A robot docks by pressing three brass strips against sprung contacts, and this part holds the strips apart and in place. From the middle of its mounting face, the strips (145 × 12 × 3 mm) lie level at heights of −18, 0 and +18, with their faces 33 mm ahead; each has two M4 studs, 50 either side of the middle, that reach 17 mm behind it. The steel bracket behind has M4 nuts at 85 across and 20 up or down, and a 120 × 40 window for the leads. The strips carry 15 A at 48 V outdoors, wet and dusty. Fifty are needed a year.

This has to insulate, stay stable when wet and take the dock's push, so I mill it from black acetal. At 50 a year a mould isn't worth making.

The block is 186 × 56 × 32 mm. Each strip lies in a pocket 2 mm deep with 0.2 mm of room all round, so it can't turn and its face stands 1 mm proud for the contacts. Between pockets 5.6 mm of plastic remains.

The back is hollowed 20 mm deep over 130 × 49 mm. That leaves 10 mm behind the strips, so the studs come through by 7 mm. A lead clamped against the plastic would work loose as the acetal creeps, and at 15 A a loose joint gets hot. As drawn, each stud has only one brass nut, a full one (3.2 mm). It needs a thin one (2.2 mm) beneath to hold the strip, so that the full one clamps the lead's 0.8 mm eyelet against brass: 6.2 mm in all. The ends stay solid, 28 mm wide, and the four mounting screws pass through them, clear of the live strips.

The hollow's floor lies 4.5 mm below the edge of the bracket's window, so without a drain water would stand there and wet the lowest nuts. Two 6 mm holes let it out, down through the lower wall, 50 mm either side of the middle and 10 mm ahead of the mounting face.

The model, in FreeCAD:

```python
"""Charging block, in the robot's coordinates: the middle of its mounting face is at (0, -301, 244), z is up and the strips look toward -y."""

import FreeCAD as App
import Part
from FreeCAD import Vector

CHARGER_W, CHARGER_H, CHARGER_Z, CHARGER_Y = 186, 56, 244, (-333, -301)
STRIP_L, STRIP_W, STRIP_T, STRIP_PITCH, STUD_X = 145, 12, 3, 18, 50
ALONG_Y, ALONG_Z = Vector(0, 1, 0), Vector(0, 0, 1)
CLEARANCE = {2.9: 3.4, 3: 3.4, 3.9: 4.5, 4: 4.5, 5: 5.5, 6: 6.6, 8: 9}
SCREW_D, SCREW_L = 4, 40  # metric screws and locknuts are set with thread locker


def rounded_block(w, h, r, z, y0, y1):
    """Block from y0 to y1, centred on x = 0 and this z, with its edges along y rounded."""
    box = Part.makeBox(w, y1 - y0, h, Vector(-w / 2, y0, z - h / 2))
    return box.makeFillet(r, [e for e in box.Edges if e.BoundBox.YLength > 1])


def four(x, y, at=(0, 0)):
    return [(at[0] + a * x, at[1] + b * y) for a in (-1, 1) for b in (-1, 1)]


def bore(places, d, depth, direction):
    """Holes into the part from these places."""
    return [Part.makeCylinder(d / 2, depth, p, direction) for p in places]


STRIPS_Z = [CHARGER_Z + k * STRIP_PITCH for k in (-1, 0, 1)]
STUDS = [(x, z) for z in STRIPS_Z for x in (-STUD_X, STUD_X)]
STRIP_FACE_Y, CHARGER_WEB_Y = CHARGER_Y[0] - 1, CHARGER_Y[0] + 12
DRAIN_D, DRAINS = 6, [(x, CHARGER_Y[1] - 10) for x in (-50, 50)]  # x, y
CHARGER_SCREWS = four(85, 20, (0, CHARGER_Z))

front, back = CHARGER_Y
part = rounded_block(CHARGER_W, CHARGER_H, 3, CHARGER_Z, front, back)
cuts = [rounded_block(STRIP_L + 0.4, STRIP_W + 0.4, 2.2, z, STRIP_FACE_Y, STRIP_FACE_Y + STRIP_T) for z in STRIPS_Z]
cuts.append(rounded_block(130, 49, 6, CHARGER_Z, CHARGER_WEB_Y, back))
cuts += bore([Vector(x, front, z) for x, z in STUDS], CLEARANCE[4], 20, ALONG_Y)
cuts += bore([Vector(x, front, z) for x, z in CHARGER_SCREWS], CLEARANCE[SCREW_D], SCREW_L, ALONG_Y)
cuts += bore([Vector(x, y, CHARGER_Z - CHARGER_H / 2) for x, y in DRAINS], DRAIN_D, 5, ALONG_Z)  # through the lower wall, so that no water stands in the hollow
for c in cuts:
    part = part.cut(c)

result = part.removeSplitter()
Part.show(result)
```
